- Ties the free ends of two gripper beams together, so that a knock can't spread or rack them.
- Beams: parallel steel tubes, 60 mm square with outer corners of 6 mm radius, and a 100 mm gap between them. The shorter one ends 56 mm before the longer.
- Two ties of one design are used, one on the front faces of the beams and one on the back.
- Datum: the long beam's inner corner at its free end. Both ties start 14 mm along the beam from there and 20 mm in from its inner edge.
- From that point the one on the back runs at 20° and the one on the front at 44° to the square line across, toward the beams' middle. Both must land on the shorter beam.
- Nothing stands beside the beams at this end, but a jaw slides past 17 mm in front of them, and a valve plate lies across their backs from 131 mm along the long beam.
- Load: a knock of 500 N on a beam's end. The cartons' weight doesn't pass here.
- 3,000 a year.

The steeper tie sets the length. At 44° the gap is 100 / cos 44° = 139 mm wide. With 190 mm between the end centres, this tie reaches 28 mm over one beam and 23 mm over the other before its round ends begin. The tubes' rounded corners take 6 / cos 44° = 8.3 mm of each, which leaves about 19 and 15 mm on the flats, enough for a weld at each.

Using the same piece at 20° saves a second part. There it runs about 10 mm past the far beam's outer edge, and one long edge overhangs that beam's end by up to 11 mm; nothing is in the way.

It is a flat bar, 24 mm wide and 6 mm thick, which leaves 11 mm under the jaw. It is laser-cut from mild steel like the tubes it is welded to. Half-round ends of 12 mm radius stay 2 mm inside the long beam's end and leave no corners to catch on cartons. Along the tie, 500 N on 24 × 6 mm is only 3.5 MPa. It has no holes.

CAD program (FreeCAD, mm):

```python
"""Link.

The origin is the centre of the round end on the long beam, 14 mm along and 20 mm in from the datum corner.
x runs along the tie, and z through its thickness from one flat face.
"""

import FreeCAD as App
import Part
from FreeCAD import Vector

length = 190
wide = 24
thick = 6

r = wide / 2
outline = Part.Wire([
    Part.LineSegment(Vector(0, -r, 0), Vector(length, -r, 0)).toShape(),
    Part.Arc(Vector(length, -r, 0), Vector(length + r, 0, 0), Vector(length, r, 0)).toShape(),
    Part.LineSegment(Vector(length, r, 0), Vector(0, r, 0)).toShape(),
    Part.Arc(Vector(0, r, 0), Vector(-r, 0, 0), Vector(0, -r, 0)).toShape(),
])

result = Part.Face(outline).extrude(Vector(0, 0, thick))
Part.show(result)
```
